After a motor's stator is wound, each of its twelve slots must be shut toward the rotor, and the two coils in it, which belong to different phases on a 600 V supply, must be kept apart, also where their heads stand out of the iron. Measured from the shaft axis, the slot's liner has lips whose inner faces lie at 33.8 mm with a 3 mm opening between them; the lined slot is 8.1 mm wide there and its floor lies at 46.4 mm. A lane 2.4 mm wide stays free between the coils, whose heads span 114.2 mm overall; the part goes in from one end, is then soaked in resin, and sees 155 °C, with 144,000 needed a year.

Two jobs, closing and parting, fit one constant section: a tee, extruded in PPSU and sawn to length. PPSU keeps its stiffness at 155 °C, and a constant section slides in from the end.

The flange is 7.8 mm wide and 0.5 mm thick. It lies behind the liner's lips and overlaps each by 2.4 mm, so the coils have no straight path to the iron at the slot's mouth. It leaves about 0.1 mm to the liner on each side.

The web is 1 mm thick, which leaves 0.7 mm on each side in the 2.4 mm lane for sliding in and for resin. It ends at 46.3 mm from the axis, 0.1 mm short of the lined floor.

At 116 mm, the wedge stands 0.9 mm past the coil heads at both ends, so the phases are parted there too. A 0.3 mm radius eases the corner between web and flange.

The part in CadQuery (millimetres):

```python
"""Slot wedge."""

import cadquery as cq

SLOT_TOP = 33.2
SLOT_FLOOR = 47
LINER_T = 0.5
WEDGE_T = 0.5
WEDGE_W = 7.8
WEDGE_L = 116
DIVIDER_T = 1
LINER_PLAY = 0.1  # each side, for the stagger of the sheets; the resin fills it
LINED = LINER_PLAY + LINER_T
COIL_FROM, COIL_TO = SLOT_TOP + LINED + WEDGE_T, SLOT_FLOOR - LINED


def make_slot_wedge():
    """A tee: its flange shuts the slot, and its web parts the two phases, in the slot and between their heads."""
    half = [
        (COIL_FROM - WEDGE_T, WEDGE_W / 2),
        (COIL_FROM, WEDGE_W / 2),
        (COIL_FROM, DIVIDER_T / 2),
        (COIL_TO - 0.1, DIVIDER_T / 2),
    ]
    web = cq.selectors.BoxSelector((COIL_FROM - WEDGE_T, -DIVIDER_T, 0), (COIL_TO, DIVIDER_T, WEDGE_L))
    return (
        cq.Workplane("XY")
        .polyline([*half, *[(x, -y) for x, y in reversed(half)]])
        .close()
        .extrude(WEDGE_L)
        .edges("|Z")
        .edges(web)
        .fillet(0.3)
    )


result = make_slot_wedge()
```
